The power transistors of a robot joint's drive board need a path for their heat down to an aluminium plate, with no more than 3 K of rise per watt along it. Heights count from that plate and distances from the joint's axis: the transistors' soft pad presses down at 30.1 mm, over an area 32 mm wide that reaches from 13 to 28 mm out; an encoder board's top lies below it at 25.6 mm, and the drive board's underside at 31.6 mm. The path must pass outside a brake 76 mm across and inside a housing bore of 113 mm, where two M4 screws can pass through the plate into threads below it, 50 mm out and 8° either side of the centreline; 1,500 are needed a year.

The path is the same across its whole 32 mm width, so one extruded profile, sawn to length and drilled, makes it. 6063 extrudes well and conducts about 200 W/m K.

From the plate rises a wall 4.5 mm thick, 2.5 mm clear of the brake. A shelf runs inward between the boards, 0.8 mm over the encoder board. It is 1.8 mm thick, which leaves 3.4 mm under the drive board for soldered pins. Only under the transistors does it thicken to 3.7 mm, to meet the pad.

Pedestal, shelf and wall add up to about 0.3 + 1.3 + 0.9 = 2.5 K/W, under the 3 allowed.

The gap over the encoder board allows for the extrusion, as the shelf's free end can lie some 0.4 mm low. A shelf 2.3 mm thick would bring the path down to 2.2 K/W, but with only 0.3 mm under it, it could touch the board.

The toe is 4 mm thick and reaches 53.3 mm out, under both M4 screws. Its corners lie 55.7 mm from the axis, 0.8 mm inside the housing.

The part in CadQuery (millimetres):

```python
"""Large heat bridge. z runs along the joint's axis from the housing's output rim, so the plate's top lies at z = 89; y points outward through the bridge."""

import math
import cadquery as cq

BOARD = 1.6
CLEAR = {2: 2.4, 2.5: 2.9, 3: 3.4, 4: 4.5, 6: 6.6, 8: 9}
plate_z, plate, plate_screw, plate_screw_r = 82, 7, (4, 16), 50
board_post = 24
bridge_width, pedestal, bridge_wall, toe = 32, (13, 28), (40.5, 45), (53.3, 4)
# heights that follow from the stack
plate_top = plate_z + plate
encoder_z = plate_top + board_post
BOARD_GAP = 6  # between encoder board and drive board
PAD_GAP = 1.5
BRIDGE_SCREW_ANGLES = (82, 98)
drive_z = encoder_z + BOARD + BOARD_GAP


def polar(r, angle):
    return r * math.cos(math.radians(angle)), r * math.sin(math.radians(angle))


def bridge_section():
    """Toe on the brake plate, wall, shelf between the boards, and pedestal under the transistors."""
    (inner, step), (wall, heel), (tip, thick) = pedestal, bridge_wall, toe
    low, shelf, top = encoder_z + BOARD + 0.8, drive_z - 3.4, drive_z - PAD_GAP  # the extrusion's free end can lie 0.4 low
    return cq.Workplane("YZ").polyline([
        (wall, plate_top), (tip, plate_top), (tip, plate_top + thick), (heel, plate_top + thick), (heel, shelf), (step, shelf), (step, top), (inner, top),
        (inner, low), (wall, low),
    ]).close()


bridge = bridge_section().extrude(bridge_width / 2, both=True).edges("|X").fillet(0.5)
bridge = (
    bridge.copyWorkplane(cq.Workplane("XY", origin=(0, 0, plate_top + toe[1])))
    .pushPoints([polar(plate_screw_r, a) for a in BRIDGE_SCREW_ANGLES])
    .hole(CLEAR[plate_screw[0]])
)

result = bridge
```
